An operator reads and sets a switchboard's power meter through this front frame, which sits on a steel door over a 154 x 230 mm cut-out; 1000 a year, indoors, fingertip loads only, with mains-fed electronics behind. From the cut-out's centre on the door's face (x right, y up), four 4.2 mm screws at ±89, ±127 pass through frame and door into a rear case, and a 148 x 226 mm display board hangs on the frame, its front 8 mm behind the datum, by 2.9 mm screws at ±62, ±100 and at 47, 53 and 47, 1. The board's 28 lamps stand in columns of 16, 5, 5 and 2, at 6.5 mm pitch downward from -69, 72; 28, 76; 28, 5 and 46, 104; four 16 mm square keys, which end 6.5 mm in front of the datum, are at x 61, y 68, 37, 17 and -14, a 78 x 21 x 1 mm window is centred at 0, 101, and a 178 x 255 mm film, with its corners cut off by 12 mm and openings for window and keys, covers the lamps.

The frame has to line up a board, a window, four keys and 28 lamps. Moulding it in one piece puts all these positions into the tool. PC-ABS in a V0 grade insulates and resists flame, which the electronics behind call for.

The flange is 229 x 305 mm and covers the cut-out by 37.5 mm all round. A rim rises to 19 mm, while the face inside it lies at 5 mm. The keys end 12.5 mm below the rim, so a flat object leaning on the meter can't press them.

Walls are 2.5 mm, as even as the steps allow. Six bosses hold the board 10.5 mm behind the back of the face, room for the keys' skirts. The door screws run in posts at the corners of the recess, with their heads sunk 5 mm. The window has a 1 mm deep seat, so it ends flush and the film lies flat.

Sides have 1.5 to 3° of draft to leave the mould, posts, bosses and openings 1°, screw holes 0.5° and the short lamp holes none. The four posts taper both ways: toward the front inside the recess, and backward in the hollow between the recess's wall and the rim, from 12.6 mm across under the rim to 12 mm at the door. The core in that hollow draws out backward, and over its 16.5 mm of height posts that tapered only toward the front would catch it by 0.29 mm. A wide gate in the flange's side keeps its mark off the face.

The part in build123d (millimetres):

```python
"""Monitor bezel."""

import math
from build123d import *

BEZEL_W, BEZEL_H, BEZEL_T, RIM_W, RIM_H, RIM_T, RIM_WIDTH = 229, 305, 10, 200, 277, 19, 9
MONITOR_FACE, MONITOR_WALL = 5, 2.5
MONITOR_SCREWS = [(x, y) for x in (-89, 89) for y in (-127, 127)]
WINDOW_W, WINDOW_H, WINDOW_Y = 78, 21, 101
KEY_SIZE, KEY_X, MODE_KEY_YS, SELECT_KEY_YS = 16, 61, (68, -14), (37, 17)
DISPLAY_Z = -8
MONITOR_BOARD_SCREWS = [(x, y) for x in (-62, 62) for y in (-100, 100)]
DISPLAY_SCREWS = [*MONITOR_BOARD_SCREWS, (KEY_X - 14, 53), (KEY_X - 14, 1)]
METER_LAMPS, PHASE_LAMPS, MODE_LAMPS, SCALE_LAMPS = ([(x, y - 6.5 * k) for k in range(count)] for x, y, count in ((-69, 72, 16), (28, 76, 5), (28, 5, 5), (46, 104, 2)))
LAMPS = METER_LAMPS + PHASE_LAMPS + MODE_LAMPS + SCALE_LAMPS
UP = (0, 0, 1)
DOWN = (0, 0, -1)
RIGHT = (1, 0, 0)
STANDING = (Align.CENTER, Align.CENTER, Align.MIN)


def turned(point, angle):
    return Vector(point).rotate(Axis.Z, angle)


def holes(points, d, depth, plane=Plane.XY):
    """Holes square to a plane, to that depth on both sides of it."""
    with Locations(plane), Locations(*points):
        Cylinder(d / 2, 2 * depth, mode=Mode.SUBTRACT)


def drafted(at, width, length, radius, z0, z1, draft=1, mode=Mode.ADD, blend=0):
    """A moulded block or pocket that has its size at z0 and narrows toward z1, where its edges may be blended."""
    with BuildPart(mode=Mode.PRIVATE) as block:
        with BuildSketch() as plan:
            Rectangle(width, length)
            if radius:
                fillet(plan.vertices(), radius)
        extrude(amount=abs(z1 - z0), taper=draft)
        if blend:
            fillet(block.edges().group_by(Axis.Z)[-1], blend)
    add(Plane((*at, z0), RIGHT, UP if z1 > z0 else DOWN) * block.part, mode=mode)


def bosses(points, d, z0, z1, draft=1, mode=Mode.ADD):
    """Moulded posts or cores that rise from z0 and are d across at their tip, z1."""
    with Locations(Plane.XY.offset(min(z0, z1))), Locations(*points):
        root = d / 2 + abs(z1 - z0) * math.tan(math.radians(draft))
        Cone(*((root, d / 2) if z1 > z0 else (d / 2, root)), abs(z1 - z0), align=STANDING, mode=mode)


def blend_corners(z, radius):
    """Rounds a moulding's inside corners at this level: the edges with plastic on three sides of four."""
    body, level = solid(), edges().filter_by_position(Axis.Z, *both(0.01, z)).filter_by(Plane.XY)
    sides = grid(both(0.1), both(0.1))
    fillet([edge for edge in level if sum(body.is_inside(edge @ 0.5 + turned(edge % 0.5, 90) * out + (0, 0, up)) for out, up in sides) == 3], radius)


def cored(points, d, mouth, tip):
    """Moulded holes that are d across at half their depth."""
    bosses(points, d - abs(tip - mouth) * math.tan(math.radians(0.5)), mouth, tip, 0.5, Mode.SUBTRACT)


def grid(xs, ys):
    return [(x, y) for x in xs for y in ys]


def both(size, about=0):
    return about - size, about + size


wall, well_w, well_h = MONITOR_WALL, RIM_W - 2 * RIM_WIDTH, RIM_H - 2 * RIM_WIDTH
with BuildPart() as part:
    drafted((0, 0), BEZEL_W, BEZEL_H, 9, 0, BEZEL_T, 1.5, blend=2.5)
    drafted((0, 0), RIM_W, RIM_H, 10, BEZEL_T, RIM_T, 3, blend=2)
    blend_corners(BEZEL_T, 1)
    drafted((0, 0), BEZEL_W - 2 * wall, BEZEL_H - 2 * wall, 6.5, 0, BEZEL_T - wall, 3, Mode.SUBTRACT, 1)
    drafted((0, 0), RIM_W - 2 * wall, RIM_H - 2 * wall, 7.5, BEZEL_T - wall, RIM_T - wall, 3, Mode.SUBTRACT, 1)
    drafted((0, 0), well_w + 2 * wall, well_h + 2 * wall, 5, RIM_T - wall, MONITOR_FACE - wall, 3, blend=1)
    blend_corners(RIM_T - wall, 1)
    with BuildPart(mode=Mode.SUBTRACT):
        drafted((0, 0), well_w, well_h, 2.5, RIM_T, MONITOR_FACE, 3, blend=1)
        bosses(MONITOR_SCREWS, 13, MONITOR_FACE - 1, RIM_T, mode=Mode.SUBTRACT)  # in the recess the posts taper toward the front
    bosses(DISPLAY_SCREWS, 6.5, MONITOR_FACE - wall, DISPLAY_Z)
    blend_corners(MONITOR_FACE - wall, 0.7)
    bosses(MONITOR_SCREWS, 12, RIM_T - 1, 0)  # in the hollow under the rim they taper backward, the way its core draws
    bosses(MONITOR_SCREWS, 8.6, RIM_T, RIM_T - 5, mode=Mode.SUBTRACT)
    cored(MONITOR_SCREWS, 4.5, RIM_T, 0)
    cored(DISPLAY_SCREWS, 2.3, DISPLAY_Z, MONITOR_FACE - wall)
    drafted((0, WINDOW_Y), WINDOW_W + 0.3, WINDOW_H + 0.3, 1, MONITOR_FACE, MONITOR_FACE - 1, mode=Mode.SUBTRACT)
    drafted((0, WINDOW_Y), WINDOW_W - 5, WINDOW_H - 5, 1, MONITOR_FACE, 0, mode=Mode.SUBTRACT)
    holes(LAMPS, 3.3, MONITOR_FACE)
    for y in MODE_KEY_YS + SELECT_KEY_YS:
        drafted((KEY_X, y), KEY_SIZE + 0.6, KEY_SIZE + 0.6, 2.5, MONITOR_FACE, 0, mode=Mode.SUBTRACT)

result = part.part
```
